We're mounting a 3.5 inch floppy drive behind a 1.5 mm steel fascia, and need the bracket that holds it, one at each side. Zero is the centre of the drive's opening on the fascia's front face.

The drive is 101.6 mm wide, 25.4 high and 145 deep, and weighs 400 g. Each side has M3 threads 25 and 115 mm back, 7.7 mm below the centre line. The fascia has a 5 mm hole for an M4 screw 71.5 mm to each side, at centre height. The screws go in from the front, and nobody can reach behind to hold a nut. Indoors, dry. That makes 800 brackets a year.

I'd rather stock one bracket than a left and a right. An L folded from 1.2 mm DC01 does it: an ear flat against the fascia's back and a leg along the drive's side. The leg carries its 3.4 mm holes twice, 7.7 mm below and 7.7 mm above the centre line, so the same piece turned over fits the other side.

The leg runs to 130 mm, 15 mm past the rear screw. The bracket is 25 mm high, just inside the drive's own height. The ear ends 8 mm beyond the fascia screw, whose 5.4 mm hole takes an M4 self-clinching nut, so nobody needs a hand behind.

The drive's weight acts about 70 mm behind the fascia, some 0.14 N m for each bracket. Over the 12.5 mm from screw to ear's edge that pulls about 11 N. Laser cutting and one bend need no tooling; zinc plating protects the edges.

The model, in CadQuery:

```python
"""Drive cradle."""

import cadquery as cq

CLEAR = {3: 3.4, 4: 4.5, 5: 5.5}  # ISO 273 medium clearance holes
CLINCH_HOLE = 5.4

LIGHT = 1.2
PANEL_T = 1.5
FLOPPY = (101.6, 145, 25.4)  # 3.5 inch drive bay
CRADLE_EAR, CRADLE_H = 71.5, 25
SCREW_Z = 5 - FLOPPY[2] / 2
FLOPPY_SCREWS = [(y, z) for y in (25, 115) for z in (SCREW_Z, -SCREW_Z)]  # its standard side holes, 5 above its base

inner = FLOPPY[0] / 2
outer = inner + LIGHT

cradle = (
    cq.Workplane("XY")
    .polyline([
        (inner, PANEL_T),
        (CRADLE_EAR + 8, PANEL_T),
        (CRADLE_EAR + 8, PANEL_T + LIGHT),
        (outer, PANEL_T + LIGHT),
        (outer, 130),
        (inner, 130),
    ])
    .close()
    .extrude(CRADLE_H / 2, both=True)
)

# the bend, with an inside radius of the sheet's thickness
cradle = cradle.edges(cq.selectors.NearestToPointSelector((outer, PANEL_T + LIGHT, 0))).fillet(LIGHT)
cradle = cradle.edges("|Z and <X and <Y").fillet(2 * LIGHT)

cradle = (
    cradle
    .copyWorkplane(cq.Workplane("XZ", origin=(0, PANEL_T, 0)))
    .pushPoints([(CRADLE_EAR, 0)])
    .hole(CLINCH_HOLE, LIGHT)
    .copyWorkplane(cq.Workplane("YZ", origin=(outer, 0, 0)))
    .pushPoints(FLOPPY_SCREWS)
    .hole(CLEAR[3], LIGHT)
)

result = cradle
```
